Disinfectant mist leaves a robot's head through two outlets, 400 a year in all, each of which joins an inner pipe to the outside of a domed cover. Taking the point where the outlet's axis crosses the dome's outer skin as datum, the dome is 3 mm thick, curved to a 250 mm radius and within about a degree of square to the axis, with a 19.5 mm hole; the pipe, 19 mm in bore, ends 6 mm below the datum on the same axis. The air that carries the mist has only about 0.001 bar behind it, so the passage may nowhere be narrower than 12 mm. Nothing may leak between pipe and dome, and staff wipe the head by hand.

With so little pressure the passage should be short, straight and wide, so I give it a plain 15 mm bore from end to end. Mist that condenses in it runs back down into the pipe.

Below the skin the nozzle is a tube of 18.7 mm, which passes the dome's hole with 0.4 mm to spare all round and goes 12 mm into the pipe. The 0.15 mm left there is the glue line, and it seals the joint before the mist reaches the dome.

Above the skin it is a cone that narrows to 22 mm and stands 16 mm high, with its rim rounded by 1.5 mm for the cleaning cloth. The cone's foot, about 37 mm across, is cut to the dome's curve with 0.2 mm for glue, so it covers the hole and its edge. Powder-printed PA12 takes the curved foot without a tool, and paint closes its surface.

The model, in CadQuery:

```python
"""Nozzle. The origin lies on the dome's axis, level with its lower edge, the seam.
The brief's datum is 122 toward -y and 45 up from there, and the nozzle's axis leans 28 degrees from upright toward -y."""

import math
import cadquery as cq

HEAD_BOND = 0.2
DOME_H = 77
DOME_CROWN_R = 250
NOZZLE_R = 122
NOZZLE_Z = 45
NOZZLE_LEAN = 28
NOZZLE_L = 16


def sin(degrees):
    return math.sin(math.radians(degrees))


def cos(degrees):
    return math.cos(math.radians(degrees))


def crown_point(angle):
    """The point of the crown's section at that angle from the dome's axis."""
    radius = DOME_CROWN_R + HEAD_BOND
    return (radius * sin(angle), DOME_H - DOME_CROWN_R + radius * cos(angle))


NOZZLE = cq.Plane(
    origin=(0, -NOZZLE_R, NOZZLE_Z),
    xDir=(1, 0, 0),
    normal=(0, -sin(NOZZLE_LEAN), cos(NOZZLE_LEAN)),
)

# the nozzle's foot lies wholly on the dome's round crown
crown = (
    cq.Workplane("XZ")
    .lineTo(crown_point(36)[0], 0)
    .lineTo(*crown_point(36))
    .threePointArc(crown_point(18), crown_point(0))
    .close()
    .revolve(360, (0, 0), (0, 1))
)

cone = cq.Solid.makeCone(21, 11, NOZZLE_L + 6).moved(cq.Location(NOZZLE) * cq.Location((0, 0, -6)))
spigot = cq.Workplane(NOZZLE).workplane(offset=3).circle(18.7 / 2).extrude(-21)
bore = cq.Workplane(NOZZLE).workplane(offset=3).circle(15 / 2).extrude(30, both=True)

result = (
    cq.Workplane(obj=cone)
    .edges("%CIRCLE")
    .edges(cq.selectors.RadiusNthSelector(0))
    .fillet(1.5)
    .cut(crown)
    .union(spigot)
    .cut(bore)
)
```
